This side piece joins a tilting camera cradle to its motor's shaft; 1,000 a year. Datum is the tilt axis at the piece's outer face, x forward, z up, depth inward.

The shaft's stub is 12 mm across and reaches 9.5 mm in. It has an M3 cross thread 5 mm in, for an M3 x 8 screw from above; the screw's head, 5.5 mm across, must seat 10.7 mm from the axis. Wires leave through the hollow stub, so its end stays open.

The cradle's base plate lies below, its top at z = -22. Two M2.5 x 10 screws come up through its 5 mm thickness at x = -18 and 4, 5 mm in. The camera begins 18 mm in.

A 3 mm pin, 16 mm long, must stand 6 mm outward, 19.5 mm from the axis and 50 degrees above forward, to stop the tilt against the frame. The motor gives 0.3 N m at most. Cradle and camera weigh 20 N at 3 g, half of it here.

The stub decides the thickness: 10 mm covers its 9.5 mm and puts cross screw and base screws in the middle of the plate. It leaves 8 mm to the camera. I mill it from 6061-T6 plate, profile and 12 mm bore in one clamping, so the base's edge and the axis agree.

The outline wraps what it has to hold: 13 mm radius round the shaft, a 4 mm lobe round the pin, and a straight foot from x = -24 to 10 along the base. Loads are small; 0.3 N m on the pin is 15 N.

The M3 screw passes a 3.4 mm hole and its head sits in a 6 mm counterbore, 10.7 mm from the axis. It locks the cradle to the shaft both ways. The pin's hole is 2.98 mm for a press fit. The foot has M2.5 threads 6 mm deep, of which the screws use 5.

The part in CadQuery (millimetres):

```python
"""Left cheek. The origin is the tilt axis at the outer face; x is forward, y is up (the brief's z), and z is the depth inward."""

import math
import cadquery as cq


def polar(radius, angle, about=(0, 0)):
    return about[0] + radius * math.cos(math.radians(angle)), about[1] + radius * math.sin(math.radians(angle))


def tan(angle):
    return math.tan(math.radians(angle))


LEAD_IN = 0.4
PITCH = {2: 0.4, 2.5: 0.45, 3: 0.5, 4: 0.7, 6: 1}
CLEAR = {2: 2.2, 2.2: 2.5, 2.5: 2.8, 2.9: 3.2, 3: 3.4}
STOP_HOLE = 2.98
STUB_D = 12
STUB_SCREW = 29.5
STUB_HEAD, STUB_SEAT = 6, 10.7  # from the shaft's axis to the head of the M3x8 screw that locks a piece on it
NECK_L = 23.5
CRADLE_Z = -22
LEFT_CHEEK_T = 10
CHEEK_SCREWS = (-18, 4)
CHEEK_R = 13
TILT_STOP = polar(19.5, 50)  # a pin that meets the yoke before a hand can wind up the wires
SIDEWAYS = cq.Plane(origin=(0, 0, 0), xDir=(0, 0, 1), normal=(0, 1, 0))  # places on it are (z, x), depths are y


def bearing_of(a, b):
    return math.degrees(math.atan2(b[1] - a[1], b[0] - a[0]))


def belt(discs):
    """The outline that runs anticlockwise round discs (x, y, radius); a negative radius is a hollow corner."""
    spans = []
    for a, b in zip(discs, discs[1:] + discs[:1]):
        normal = bearing_of(a, b) - math.degrees(math.acos((a[2] - b[2]) / math.dist(a[:2], b[:2])))
        spans.append((polar(a[2], normal, a), polar(b[2], normal, b)))
    outline = cq.Workplane("XY").moveTo(*spans[0][0])
    for span, following in zip(spans, spans[1:] + spans[:1]):
        outline = outline.lineTo(*span[1]).tangentArcPoint(following[0], relative=False)
    return outline.close()


def tapped(size, start, end):
    """Blind metric threads along y, with the core hole three pitches deeper and the drill's point."""
    core = size - PITCH[size]
    floor = end + 3 * PITCH[size]
    point = 0.29 * core
    return (
        cq.Workplane("XY")
        .polyline([
            (0, start),
            (size / 2, start),
            (size / 2, end),
            (core / 2, end),
            (core / 2, floor),
            (core / 2 - point * tan(59), floor + point),
            (0, floor + point),
        ])
        .close()
        .revolve(360, (0, 0), (0, 1))
    )


cheek = (
    belt([(-23, CRADLE_Z + 1, 1), (9, CRADLE_Z + 1, 1), (*TILT_STOP, 4), (0, 0, CHEEK_R)])
    .moveTo(*TILT_STOP).circle(STOP_HOLE / 2)
    .moveTo(0, 0).circle(STUB_D / 2)
    .extrude(LEFT_CHEEK_T)
    .edges(cq.selectors.NearestToPointSelector((0, 0, 0)))
    .chamfer(LEAD_IN)
)

stub_screw = (STUB_SCREW - NECK_L - 1, 0)
cheek = cheek.cut(cq.Workplane(SIDEWAYS).moveTo(*stub_screw).circle(CLEAR[3] / 2).extrude(STUB_SEAT))
cheek = cheek.cut(
    cq.Workplane(SIDEWAYS).workplane(offset=STUB_SEAT)
    .moveTo(*stub_screw).circle(STUB_HEAD / 2).extrude(20 - STUB_SEAT)
)

thread = tapped(2.5, CRADLE_Z, CRADLE_Z + 6)
for x in CHEEK_SCREWS:
    cheek = cheek.cut(thread.translate((x, 0, LEFT_CHEEK_T / 2)))

result = cheek
```
